In a flat-pack table, pins locate the panels and carry the shear, while other fittings pull the joints shut. Each pin sits in two facing holes of 6 mm: 10 deep in one panel's face and 22 deep in the other's edge. In two of the 20 places only 9 mm may be used on the face side. The buyer pushes the other 18 in by hand without glue, and they must stay put while the panels are handled. With 10 kg of books on two pins, each carries about 50 N. That makes 40,000 a year, for dry rooms.

The shallowest pair of holes gives 9 + 22 = 31 mm, so a length of 30 fits every place with at least 1 mm to spare. The pin never bottoms at both ends and holds the joint open.

Beech is the usual wood for this and is bought ready made, moulded from rod with flutes. The size over the flutes is 6.05 mm, a grip of 0.05 in the 6 mm hole: the crests crush as the pin is pushed in, and hold it without glue. At the loose end of the holes' scatter a pin may not grip. That does no harm once the joint is shut, but before then the pin can fall out as its panel is turned over, so there the need to stay put is missed. The buyer's instructions must therefore say that a loose pin goes upright into whichever panel lies below, face or edge, just before the other is lowered on. From the floor of a 22 mm edge hole it still stands 8 mm proud, enough to enter the face hole.

Shear is low, at 50 N over 28 mm², or 1.8 MPa. Both ends have a 0.8 mm chamfer to find the hole.

The part in CadQuery (millimetres):

```python
"""Dowel."""

import cadquery as cq

DOWEL_D = 6
DOWEL_L = 30
DOWEL_CHAMFER = 0.8
DOWEL_GRIP = 0.05  # the flutes crush as the dowel is pushed to the floor of its face hole

result = (
    cq.Workplane("XY")
    .circle((DOWEL_D + DOWEL_GRIP) / 2)  # without its flutes
    .extrude(DOWEL_L)
    .edges("%CIRCLE")
    .chamfer(DOWEL_CHAMFER)
)
```
